Please design the foot that joins a front leg of a deck cradle to the ship.

Take the leg's axis as datum. The leg is a 114 mm tube with a 6 mm wall, standing upright. Behind it a hollow gusset, 124 mm wide over its two side walls, reaches 204 mm from the axis, and a small rib runs 40 mm further along the centre line. In front, another rib on the centre line reaches 103 mm. All of them stand on your piece and are joined to it. The deck takes M12 bolts, which must be reachable from above with a socket.

At rest the leg brings down about 1.5 kN. Allow 5 kN down and 1 kN up as the ship slams and rolls. Spray and rain get into leg and gusset and must get out again. We need 20 a year.

A flat plate on four packings does this job: 365 × 140 × 10 mm S235, cut by laser with all its holes, then welded and painted with the cradle.

The width leaves 8 mm outside each gusset wall for a fillet weld. The length runs from 115 mm ahead of the leg's axis to 250 mm behind it, just past both ribs.

Four 13.5 mm holes take the deck bolts. They lie 36 mm either side of the centre line, 89 mm ahead of the axis and 228 mm behind it. The rear pair's centres lie 24 mm behind the gusset, which leaves room for a socket. The front pair's lie 32 mm beside their rib. If one of those bolts took the whole 1 kN of uplift, the bending over the 58 mm of plate ahead of the leg would be 1,000 × 32 / 967 = 33 MPa.

Two 20 mm holes drain the closed spaces: one inside the leg and one, 120 mm behind it, inside the gusset. A plate flat on the deck would shut them both. So an S235 packing, 36 × 36 × 5 mm with a 13.5 mm hole, is welded under the plate at each deck bolt, and the water runs out through the 5 mm gap. Behind the rear packings 4 mm of plate is left, for a 3 mm fillet weld all round. The designer of the cradle's rear feet is asked for packings of the same 5 mm, to keep it level. With 5 kN down, each front packing bears 5,000 × 228 / 317 / 2 = 1,800 N, which bends the plate beside the rib to 1,800 × 32 / 967 = 60 MPa, well below the 235 MPa at which S235 yields. The corners are rounded to 12 mm.

The model, in CadQuery:

```python
"""Sole."""

import cadquery as cq

CLEARANCE = {2: 2.4, 3: 3.4, 4: 4.5, 5: 5.5, 6: 6.6, 8: 9, 10: 11, 12: 13.5, 16: 17.5}

SOLE_T, SOLE_W, SOLE_TOE, SOLE_HEEL = 10, 140, 115, 250
PACKING_W, PACKING_T = 36, 5  # welded under the plate at each deck bolt, so that the drains stay open

toe = SOLE_TOE

bolts = [(x, s * 36) for x in (26 - toe, SOLE_HEEL - 22) for s in (-1, 1)]

face = (
    cq.Sketch()
    .push([((SOLE_HEEL - toe) / 2, 0)])
    .rect(SOLE_HEEL + toe, SOLE_W)
    .reset()
    .vertices()
    .fillet(12)
    .reset()
    .push([(0, 0), (120, 0)])
    .circle(20 / 2, mode="s")
    .reset()
    .push(bolts)
    .circle(CLEARANCE[12] / 2, mode="s")
    .reset()
)

packing = (
    cq.Sketch()
    .push(bolts)
    .rect(PACKING_W, PACKING_W)
    .circle(CLEARANCE[12] / 2, mode="s")
    .reset()
)

sole = cq.Workplane("XY").placeSketch(face).extrude(SOLE_T)
sole = sole.union(cq.Workplane("XY").placeSketch(packing).extrude(-PACKING_T))

result = sole
```
